On each side of a steering gear's case, a guide carries the sliding rack and ends its travel.

Datum: the case's side face, on the rack's axis; distances outward.
- Case: a 30 mm bore, and four M5 threads on a 44 mm circle.
- Rack: 22 mm round, running in a bought bush 22 x 25 x 20 whose middle should lie about 70 out.
- End stop: a joint of 34 mm diameter on the rack must be stopped at 82, with 3200 N.
- A rubber gaiter grips a 34 mm diameter from 22 to 32 and covers all beyond. Its air must be able to escape into the case as it folds.
- Side load at the bush: up to 1400 N.
- Grease inside, splashed water outside. 200 a year.

Everything here is round about one axis, so I turn it from 6061-T6 bar and anodise it. Spigot, the flange's face toward the case, barrel and bush seat are cut in one clamping, so the bush lines up with the case's bore.

A spigot 8 mm long centres it in the case, and a flange 54 mm across and 8 thick takes the four screws. The barrel is 34 mm, the gaiter's own size, and 82 long, so its end face is the stop. That face is a ring from 26 to 32 mm diameter: 3200 N over 273 mm2 is 12 MPa.

The bush sits in a 25 mm seat, 1 mm back from the end, so the joint never strikes it. Behind it the bore is 23 mm, clear of the rack. The side load bends the barrel at the flange with about 1400 x 63 = 88 N m, or 29 MPa.

A 3 mm cross hole at 52, under the gaiter and inboard of the bush, lets the air past the bush and along the rack.

The part in CadQuery (millimetres):

```python
"""Rack guide."""

import cadquery as cq

CASE_W = 76
GUIDE_END, GUIDE_D, GUIDE_SPIGOT, GUIDE_SPIGOT_L, RACK_BUSH_L = 120, 34, 30, 8, 20  # the guides' ends are the rack's hard stops
GUIDE_FLANGE_D, GUIDE_FLANGE_T, GUIDE_PCD = 54, 8, 44
BREATHER_D, BREATHER_Y = 3, 90  # a hole under each gaiter lets its air pass the bush, along the rack and into the other
CLEAR = {3: 3.2, 4: 4.5, 5: 5.5, 6: 6.6, 8: 9, 10: 11, 12: 13.5}

GUIDE_L = GUIDE_END - CASE_W / 2
GUIDE_OUTSIDE = [(GUIDE_SPIGOT / 2 - 0.5, -GUIDE_SPIGOT_L), (GUIDE_SPIGOT / 2 - 0.02, 1 - GUIDE_SPIGOT_L), (GUIDE_SPIGOT / 2 - 0.02, 0), (GUIDE_FLANGE_D / 2 - 0.5, 0), (GUIDE_FLANGE_D / 2, 0.5),
                 (GUIDE_FLANGE_D / 2, GUIDE_FLANGE_T - 0.5), (GUIDE_FLANGE_D / 2 - 0.5, GUIDE_FLANGE_T), (GUIDE_D / 2, GUIDE_FLANGE_T), (GUIDE_D / 2, GUIDE_L - 1), (GUIDE_D / 2 - 1, GUIDE_L)]
GUIDE_INSIDE = [(13, GUIDE_L), (12.5, GUIDE_L - 0.5), (12.5, GUIDE_L - 1 - RACK_BUSH_L), (11.5, GUIDE_L - 1 - RACK_BUSH_L), (11.5, -GUIDE_SPIGOT_L)]
BREATHER_AT = (GUIDE_D / 2, 0, BREATHER_Y - CASE_W / 2)


def make_rack_guide():
    return (
        cq.Workplane("XZ")
        .polyline(GUIDE_OUTSIDE + GUIDE_INSIDE)
        .close()
        .revolve(360, (0, 0, 0), (0, 1, 0))
        .copyWorkplane(cq.Workplane("XY", origin=(0, 0, GUIDE_FLANGE_T)))
        .polarArray(GUIDE_PCD / 2, 45, 360, 4)
        .hole(CLEAR[5], GUIDE_FLANGE_T)
        .copyWorkplane(cq.Workplane("YZ", origin=BREATHER_AT))
        .pushPoints([(0, 0)])
        .hole(BREATHER_D, GUIDE_D / 2)
    )


result = make_rack_guide()
```
